- Lies between a tank cover's steel underside and a glazed porcelain insulator that is drawn up against it, so that the porcelain doesn't bear on bare metal.
- Cover: flat underside with a hole of 45 diameter.
- Through the hole, a porcelain spigot of 43 reaches 14 mm below the underside.
- Insulator: 70 outside, with a socket of 45. Its flat face runs from 45 to 66 diameter.
- Load: a steady 4,000 N, from the terminal's nut above the cover.
- It need not seal. A rubber gasket on top of the cover does that, and must keep its squeeze for the transformer's life.
- It must stay centred while the insulator is offered up from below.
- Surroundings: transformer oil, up to 90 °C.
- 900 a year.

Steel plate and fired glaze are both hard and never quite flat, so they would touch at a few points and the porcelain could crack there. A softer layer spreads the load.

Pressboard suits the place. It lives in hot transformer oil and insulates. It is also much stiffer than rubber, so the gasket above keeps its squeeze. The pressure is low: 4,000 N on the insulator's flat face of 1,830 mm² makes 2.2 MPa.

The ring is 2 mm thick and 70 outside, like the insulator, so the whole face is backed.

The bore is 44, not 45 like the cover's hole. That leaves 0.5 a side round the 43 spigot, which centres the ring while the insulator comes up from below.

A flat ring of thin board needs one stroke of a steel-rule die.

The model, in build123d:

```python
"""LV cushion."""

from build123d import *

CUSHION_T = 2
LV_INNER_D = 70
LV_CUSHION_BORE = 44  # centres it on the porcelain's spigot


def turned(outside, inside=(), edge=0, chamfers=()):
    """A round piece from steps (diameter, from, to); edge chamfers the outer rim at both ends, and chamfers (diameter, height, size) other rims."""
    with BuildPart() as piece:
        for steps, mode in ((outside, Mode.ADD), (inside, Mode.SUBTRACT)):
            for d, start, end in steps:
                with BuildSketch(Plane.XY.offset(start)):
                    Circle(d / 2)
                extrude(amount=end - start, mode=mode)
            if edge and mode == Mode.ADD:
                rims = piece.edges().filter_by(GeomType.CIRCLE).sort_by(Axis.Z)
                chamfer([rims[0], rims[-1]], edge)
        for d, height, size in chamfers:
            chamfer(piece.edges().filter_by(GeomType.CIRCLE).sort_by_distance((d / 2, 0, height))[0], size)
    return piece.part


outside = LV_INNER_D
bore = LV_CUSHION_BORE
thickness = CUSHION_T

result = turned([(outside, -thickness / 2, thickness / 2)], [(bore, -thickness / 2, thickness / 2)])
```
